- The inboard one of two plates that hold a bogie's pivot pin at the end of a rover's leg. It also limits the bogie's swing.
- Datum: the centre of the leg tube's end, x along the tube and y up.
- It lies on a block with M5 threads at (9, ±17) and (16, 0), and 6 mm dowels at (18.5, ±17.5).
- The pivot is at (69.6, -42.2). The pin is 16 mm thick, with a 12 mm end and a nut.
- The bogie's hub turns 1.2 mm away. An 8 mm hardened pin stands 7 mm out of it, 19 mm from the pivot and at 105.5° from x when level.
- The swing must end after 25° toward x and 35° the other way.
- Loads: 0.7 kN at the pivot; 3.9 kN from the stop pin.
- Grit and wet. Two a year.

One flat plate can be both bearing plate and stop, if the hub's pin runs in a slot cut through it. That needs no further piece.

The slot is an arc of 19 mm radius about the pivot, 8.4 mm wide, so the pin has play along the way and meets metal only at the ends. At 6 mm thick, the 3.9 kN presses on 8 x 5.8 mm with 84 MPa, which 6061-T6 stands well. The stop pin ends 0.2 mm inside the plate's far face, so nothing sticks out.

The pivot hole is 12 mm, not 16: the pin's shoulder seats on the plate, and the nut clamps it there. Between hole and slot 8.8 mm remain.

The outline is cut by laser. Pivot and dowel holes are then reamed in a jig, as they place the bogie; the three screw holes are 5.5 mm and only clamp. Tumbling breaks the edges.

The part in build123d (millimetres):

```python
"""Inner cheek."""

from collections import namedtuple
from math import atan2, cos, degrees, hypot, radians, sin, tan
from build123d import *

SIDES = (-1, 1)  # left, right
UP = (0, 0, 1)
DOWN = (0, 0, -1)
ON = (Align.CENTER, Align.CENTER, Align.MIN)
PITCH = {3: 0.5, 4: 0.7, 5: 0.8, 6: 1, 8: 1.25, 10: 1.5, 16: 1.5}  # ISO coarse, but fine for M16
CLEAR = {3: 3.4, 4: 4.5, 5: 5.5, 6: 6.6, 8: 9}


def polar(length, angle, start=(0, 0)):
    return start[0] + length * cos(radians(angle)), start[1] + length * sin(radians(angle))


def both(*values):
    return [s * v for v in values for s in SIDES]


def grid(xs, ys):
    return [(x, y) for x in xs for y in ys]


def bearing_of(a, b):
    return degrees(atan2(b[1] - a[1], b[0] - a[0]))


def span(a, b):
    return hypot(b[0] - a[0], b[1] - a[1])


ROCKER = (0, 332)
BOGIE = (210, 230)
BOGIE_SWING = (-35, 25)
REAR_ANGLE = -15.5
DOWEL = 8
KNEE_FROM = 160
KNEE_L = 25
KNEE_H = 50
KNEE = polar(KNEE_FROM, REAR_ANGLE, ROCKER)
KNEE_SCREWS = ((9, 17), (16, 0), (9, -17))
KNEE_DOWEL, KNEE_DOWELS = 6, grid((18.5,), both(17.5))  # through the block and both cheeks: they carry the bogie
CHEEK_T, CHEEK_R = 6, 26
CHEEK_PIVOT = polar(span(KNEE, BOGIE), bearing_of(KNEE, BOGIE) - REAR_ANGLE)
BOGIE_STOP_R = 19
BOGIE_PILOT = 12
Bore = namedtuple("Bore", "at along d depth kind blind")


def holes(points, z, d, depth, kind="drill", blind=False):
    """Holes down from the face at height z; kind is drill, ream or tap."""
    return [Bore((x, y, z), DOWN, d, depth, kind, blind) for x, y in points]


def pilot(bore):
    """Diameter and full depth of the drill that goes before the tap or reamer."""
    if bore.kind == "tap":
        return round(bore.d - PITCH[bore.d], 2), bore.depth + 3 * PITCH[bore.d] * bore.blind
    if bore.kind == "ream":
        return round(bore.d - (0.1 if bore.blind else 0.2), 1), bore.depth + bore.blind
    return bore.d, bore.depth


def drill(bores):
    """Cuts the holes into the part being built; blind ones end in the drill's point."""
    for kind in dict.fromkeys(b[2:] for b in bores):
        same = [b for b in bores if b[2:] == kind]
        d, depth = pilot(same[0])
        mouths = [Plane(b.at, z_dir=b.along) for b in same]
        with Locations(*mouths):
            Cylinder(same[0].d / 2, same[0].depth, align=ON, mode=Mode.SUBTRACT)
            if same[0].blind:
                Cylinder(d / 2, depth, align=ON, mode=Mode.SUBTRACT)
        if same[0].blind:
            with Locations(*[m.offset(depth) for m in mouths]):
                Cone(d / 2, 0, d / 2 / tan(radians(59)), align=ON, mode=Mode.SUBTRACT)


def outline(corners):
    """A polygon through (x, y) or (x, y, corner radius)."""
    if sum(a[0] * b[1] - b[0] * a[1] for a, b in zip(corners, [*corners[1:], corners[0]])) < 0:
        corners = corners[::-1]
    with BuildSketch() as shape:
        Polygon(*[c[:2] for c in corners], align=None)
        for x, y, r in [c for c in corners if len(c) == 3]:
            fillet(shape.vertices().sort_by_distance((x, y, 0))[0], r)
    return shape.sketch


def arc_slot(centre, radius, first, last, width):
    with BuildSketch() as shape:
        SlotArc(Edge.make_three_point_arc(*[polar(radius, a, centre) for a in (first, (first + last) / 2, last)]), width)
    return shape.sketch


def raise_by(sketch, height, z=0, mode=Mode.ADD):
    """Extrudes a sketch upward from height z in the part being built."""
    extrude(Pos(0, 0, z) * sketch, amount=height, dir=UP, mode=mode)


def cheek_outline():
    (u, v), r, top = CHEEK_PIVOT, CHEEK_R, KNEE_H / 2
    return outline([(0, top, 2), (u + 8, top, 34), (u + r + 6, v - r, r - 4), (u - r + 4, v - r, r - 4), (KNEE_L + 8, -top, 8), (0, -top, 2)])


CHEEK_HOLES = holes(KNEE_SCREWS, CHEEK_T, CLEAR[5], CHEEK_T) + holes(KNEE_DOWELS, CHEEK_T, KNEE_DOWEL, CHEEK_T, "ream")
INNER_CHEEK_HOLES = CHEEK_HOLES + holes([CHEEK_PIVOT], CHEEK_T, BOGIE_PILOT, CHEEK_T, "ream")

play = 0.4
first, last = (90 - REAR_ANGLE - a for a in BOGIE_SWING[::-1])
short = degrees(play / 2 / BOGIE_STOP_R)
with BuildPart() as cheek:
    raise_by(cheek_outline(), CHEEK_T)
    raise_by(arc_slot(CHEEK_PIVOT, BOGIE_STOP_R, first + short, last - short, DOWEL + play), CHEEK_T, mode=Mode.SUBTRACT)
    drill(INNER_CHEEK_HOLES)

result = cheek.part
```
